Please design the first driving gear of a miniature servo. All heights are in millimetres above the motor's front face.

The motor's steel shaft is 0.6 in diameter and ends at 1.2. From 0.1 to 0.8 it is knurled to 0.66. The mating wheel has 43 teeth, module 0.15, pressure angle 25°, profile shift −0.4 and a tip diameter of 6.68. It lies 3.9 away, between heights 0.95 and 1.45, and must turn at 9/43 of the motor's speed.

The shaft stands in a 3.0 hole through the deck, and it enters that hole with your part already on it. Above the wheel there is free room up to 2.6.

The stall torque is 0.38 mN m and the speed about 14,000 rpm, with many reversals. The teeth are lightly greased. We need 300,000 a year.

Nine teeth at module 0.15 give a gear only 1.72 across, with under 0.3 of wall between tooth foot and shaft. That is too little to grip a knurl, so the grip moves to a hub below the teeth.

The hub is 2.4 across and 0.7 high. It passes the 3.0 hole, and its top stays 0.15 under the wheel. The knurl bites 0.08 on the diameter into a 0.58 bore. The bore is blind and stops on the shaft's tip, which sets the height without a gauge and leaves the end of the teeth solid.

The teeth are 0.95 long and cover the 0.5 wheel with margin at both ends. A profile shift of +0.4 thickens their roots and balances the wheel's −0.4. Tooth force at stall is at most 0.38/0.675 = 0.56 N.

Injection moulded acetal runs well with a trace of grease. One gate in the middle of the free end fills the part without a weld line.

The model, in build123d:

```python
"""Motor pinion. The shaft's knurl bites into the hub; the bore is blind, so it stops on the shaft's tip and leaves the last 0.55 of the teeth solid.
z = 0 is the hub's underside, 0.1 above the motor's front face; PINION_Z and MOTOR_Z are the heights of these two above the servo's bottom face."""

import math
from build123d import *

LEAD_IN = 0.12  # at the bore's mouth and its blind end
MOTOR_PINION = (0.15, 9, 0.4, 1.72, 1.17)
PRESSURE_ANGLE, BACKLASH = 25, 0.02
PINION_Z, PINION_FACE, PINION_HUB_D, PINION_HUB_H, PINION_PRESS = 9.1, 0.95, 2.4, 0.7, 0.02
MOTOR_SHAFT = 0.6
MOTOR_SHAFT_L = 1.2
MOTOR_Z = 9.0
UP = (Align.CENTER, Align.CENTER, Align.MIN)
DOWN = (Align.CENTER, Align.CENTER, Align.MAX)


def level(z):
    return Plane.XY.offset(z)


def polar(radius, angle):
    return radius * math.cos(math.radians(angle)), radius * math.sin(math.radians(angle))


def gear_outline(gear, turn=0.0):
    """Involute teeth with a full round at the root, tangent to both flanks; the first points along +X, turned on by that share of a pitch."""
    module, teeth, shift, tip_d, foot_d = gear
    alpha = math.radians(PRESSURE_ANGLE)
    pitch_r = module * teeth / 2
    base_r, tip_r, foot_r = pitch_r * math.cos(alpha), tip_d / 2, foot_d / 2
    thickness = module * (math.pi / 2 + 2 * shift * math.tan(alpha)) - BACKLASH / 2

    def half_angle(r):
        roll = math.acos(min(base_r / r, 1))
        return math.degrees(thickness / (2 * pitch_r) + math.tan(alpha) - alpha - math.tan(roll) + roll)

    step = 360 / teeth
    start_r = max(foot_r, base_r)
    flank = [start_r, (start_r + tip_r) / 2, tip_r]
    rise, fall = ([polar(r, side * half_angle(r)) for r in flank] for side in (-1, 1))
    feet = [polar(foot_r, side * half_angle(foot_r)) for side in (-1, 1)]
    with BuildLine() as tooth:
        ThreePointArc(*rise)
        Line(rise[-1], fall[-1])
        lowest = ThreePointArc(*fall)
        if foot_r < base_r:
            Line(feet[0], rise[0])
            lowest = Line(feet[1], fall[0])
        TangentArc(feet[1], polar(foot_r, step - half_angle(foot_r)), tangent=-(lowest % 0))
    with BuildSketch() as outline:
        make_face([edge.rotate(Axis.Z, (k + turn) * step) for k in range(teeth) for edge in tooth.edges()])
    return outline.sketch


def mouth(diameter, way):
    """Lead-in of a bore that runs up (1) or down (-1) from the current place."""
    wide, narrow = diameter / 2 + LEAD_IN, diameter / 2 - LEAD_IN
    Cone(*(wide, narrow)[::way], 2 * LEAD_IN, align=UP if way > 0 else DOWN, mode=Mode.SUBTRACT)


teeth, floor = gear_outline(MOTOR_PINION), MOTOR_Z + MOTOR_SHAFT_L - PINION_Z
with BuildPart() as pinion:
    Cylinder(PINION_HUB_D / 2, PINION_HUB_H, align=UP)
    extrude(level(PINION_HUB_H) * teeth, amount=PINION_FACE)
    Cylinder((MOTOR_SHAFT - PINION_PRESS) / 2, floor, align=UP, mode=Mode.SUBTRACT)
    chamfer(pinion.edges(Select.LAST).sort_by(Axis.Z)[-1], LEAD_IN)
    mouth(MOTOR_SHAFT - PINION_PRESS, 1)

result = pinion.part
```
